The mechanism of an 800 A transfer switch needs an insulating housing that also guides its padlock hasp; 500 a year, for rooms up to 40 °C. From the handle shaft's axis, midway between the decks, the steel frame is 149 mm high and reaches 100.5 forward and 118 back, with a 24 mm earth ear down at depth 74; its right plate ends 21.1 to the right, the first pole starts at 32.5, and four M6 tie rods clamp plate, housing and pole at (depth, height) ±(91, 48) and ±(13, -48). Coupling pegs turn within 41 mm circles at depths of ±52, the housing goes on from the right over the fitted 28 mm handle shaft, the 4.76 mm hasp lies at 21.6, has slots of 19 x 6.3 at the axis's height and depths of 0.5 and 104.5, and slides 7 forward, its nose through the housing's front at heights 30 to 46, against a 5 mm spring that bears on the housing at depth -12, height 18, and a front cover takes 2.2 mm screws at ±27, ±69.

Guides, bosses and walls are wanted in one insulating piece, so this is a moulding in glass-filled, flame-retardant nylon. It is a cup, open to the left, whose 2.5 mm floor lies against the first pole.

It goes on sideways over a shaft that is already there. The front wall therefore has a slot 30 mm high, open at the rim, which passes the 28 mm shaft.

Four bosses, 13 mm across, stand 8.9 mm from the floor to the frame's right plate. The tie rods clamp through them and don't bend the floor. Two 45 mm holes leave the 41 mm circles of the pegs free.

Two blocks of 12 x 6 mm stand in the hasp's 19 mm slots: 19 - 12 gives its 7 mm of travel. Ribs end 0.3 mm to the right of it, and the frame's right plate on its other side keeps it on the blocks.

The walls are 2 mm at the rim and thicken toward the floor for draft. Behind the cover's screws the front is 4.3 mm thick, to give the threads more hold.

The model, in CadQuery:

```python
"""Mechanism housing. A cup whose floor lies against the first pole."""

import cadquery as cq

GA11 = 3.04
PLATE_3_16 = 4.76
DRAFT = 0.5
SHUT_OFF = 3
CLEAR = {3: 3.4, 4: 4.5, 5: 5.5, 6: 6.6, 8: 9, 10: 11, 12: 13.5}
POLE_PITCH = 65
FACE_Y, COVER_T, DECK, SWITCH_BACK = 32, 3, 104, 272
MID_Y = FACE_Y + COVER_T + DECK
DECK_Y = (MID_Y - DECK / 2, MID_Y + DECK / 2)
FRONT, REAR = FACE_Y - MID_Y, SWITCH_BACK - MID_Y
HALF_H = 78
FLAT_H = 63
HOUSING_WALL = 2.5
POLE_RODS = [(-39, -48), (39, 48)]
TIE_RODS = [(y - MID_Y + u, z) for y in DECK_Y for u, z in POLE_RODS]
JOURNAL_D = 44
LEFT_PLATE = -POLE_PITCH / 2
SLIDE_ROOM, CRANK_ROOM = 5.5, 39
MID_PLATE = LEFT_PLATE + GA11 + SLIDE_ROOM
RIGHT_PLATE = MID_PLATE + GA11 + CRANK_ROOM
EARTH_EAR, EARTH_EAR_W = (74, -91), 24  # of the left plate, for the frame's bond
FACE_SCREWS = [(x, z) for x in (-27, 27) for z in (-69, 69)]
FACE_STEP = 7
HASP_X = 21.6
HASP_T = PLATE_3_16
HASP_FOOT = 30
HASP_TOP = 46
HASP_GUIDE, HASP_GUIDES = (12, 6), [(y - 3, 0) for y in (0, DECK)]
HASP_SPRING_AT = (-12, 18)
HASP_SWITCH_Y = -80
DOG_D = 28


def across(x):
    """A workplane at x, drawn in y, z."""
    return cq.Workplane("YZ", origin=(x, 0, 0))


def facing(y):
    """A workplane at y, drawn in x, z; a negative extrusion goes toward the rear."""
    return cq.Workplane("XZ", origin=(0, y, 0))


def rounded_rects(w, h, places, r):
    return cq.Sketch().push(places).rect(w, h).reset().vertices().fillet(r)


CRANK_AT = (-DECK / 2, 0)
CRANK_HOLES = [CRANK_AT, (DECK / 2, 0)]


def mechanism_block(length, wall=0, draft=0):
    """Thicker where the cover's screws go in."""
    front, step = FRONT + COVER_T + wall, FRONT + FACE_STEP + 2.15 * wall
    rear, top, flat = REAR - wall, HALF_H - wall, FLAT_H - wall
    # the nose runs on into the main block, along the same slope
    upper = [(2 * step - front, flat + 0.1), (front, flat - 0.1)]
    nose = (
        across(LEFT_PLATE)
        .polyline(upper + [(y, -z) for y, z in reversed(upper)])
        .close()
        .extrude(length, taper=draft)
    )
    return (
        across(LEFT_PLATE)
        .moveTo((step + rear) / 2, 0)
        .rect(rear - step, 2 * top)
        .extrude(length, taper=draft)
        .union(nose)
    )


def mechanism_envelope():
    drafted = (
        across(LEFT_PLATE)
        .moveTo((2 * FRONT + REAR) / 2, 0)
        .rect(REAR - 2 * FRONT, 2 * HALF_H)
        .extrude(POLE_PITCH, taper=DRAFT)
    )
    return mechanism_block(POLE_PITCH).intersect(drafted)


def hasp_window():
    x0, x1 = HASP_X - HASP_T - 1.5, HASP_X + HASP_T + 0.7
    z0, z1 = HASP_FOOT - 0.7, HASP_TOP + 0.7
    return (
        facing(FRONT + COVER_T)
        .moveTo((x0 + x1) / 2, (z0 + z1) / 2)
        .rect(x1 - x0, z1 - z0)
        .extrude(-4, taper=1)
    )


def earth_ear_notch():
    return (
        across(LEFT_PLATE)
        .moveTo(EARTH_EAR[0], -HALF_H)
        .rect(EARTH_EAR_W + 1.5, 8)
        .extrude(GA11 + 0.4, taper=SHUT_OFF)
    )


half, front, step = POLE_PITCH / 2, FRONT + COVER_T, FRONT + FACE_STEP
floor, notch = half - HOUSING_WALL, DOG_D / 2 + 1

body = mechanism_envelope().cut(mechanism_block(floor + half, 2, 1))

bosses = across(floor).pushPoints(TIE_RODS).circle(13 / 2).extrude(RIGHT_PLATE + GA11 - floor, taper=1)
guides = across(floor).placeSketch(rounded_rects(*HASP_GUIDE, HASP_GUIDES, 1)).extrude(HASP_X - floor, taper=DRAFT)
spring_stop = (
    across(floor)
    .placeSketch(rounded_rects(3, 4.8, [(HASP_SPRING_AT[0] - 1.5, HASP_SPRING_AT[1])], 0.8))
    .extrude(HASP_X - floor, taper=DRAFT)
)
rib_places = [(0, HASP_SPRING_AT[1]), (DECK, HASP_SPRING_AT[1]), (HASP_SWITCH_Y, HASP_FOOT + 4)]
ribs = (
    across(floor)
    .placeSketch(rounded_rects(20, 2, rib_places, 0.8))
    .extrude(HASP_X + HASP_T + 0.3 - floor, taper=1)
)
body = body.union(bosses).union(guides).union(spring_stop).union(ribs)

# Rounds the roots of the walls, ribs and bosses that stand on the floor.
body = body.edges().filter(lambda e: abs(e.Center().x - floor) < 0.01).fillet(0.6)

rod_holes = across(RIGHT_PLATE).pushPoints(TIE_RODS).circle(CLEAR[6] / 2).extrude(half - RIGHT_PLATE, taper=DRAFT)
journals = across(floor).pushPoints(CRANK_HOLES).circle((JOURNAL_D + 1) / 2).extrude(HOUSING_WALL)
dog_notch = (
    cq.Sketch()
    .polygon([(-half, -notch - 1), (notch, -notch), (notch, notch), (-half, notch + 1), (-half, -notch - 1)])
    .vertices(">X")
    .fillet(notch - 1)
)
screw_holes = facing(step).pushPoints(FACE_SCREWS).circle(1.8 / 2).extrude(-6, taper=DRAFT)
# the seam between the decks
seam = across(half).pushPoints([(0, s * HALF_H) for s in (-1, 1)]).rect(2.2, 2.6).extrude(-POLE_PITCH, taper=DRAFT)

result = (
    body.cut(rod_holes)
    .cut(journals)
    .cut(facing(front).placeSketch(dog_notch).extrude(-4))
    .cut(screw_holes)
    .cut(hasp_window())
    .cut(earth_ear_notch())
    .cut(seam)
)
```
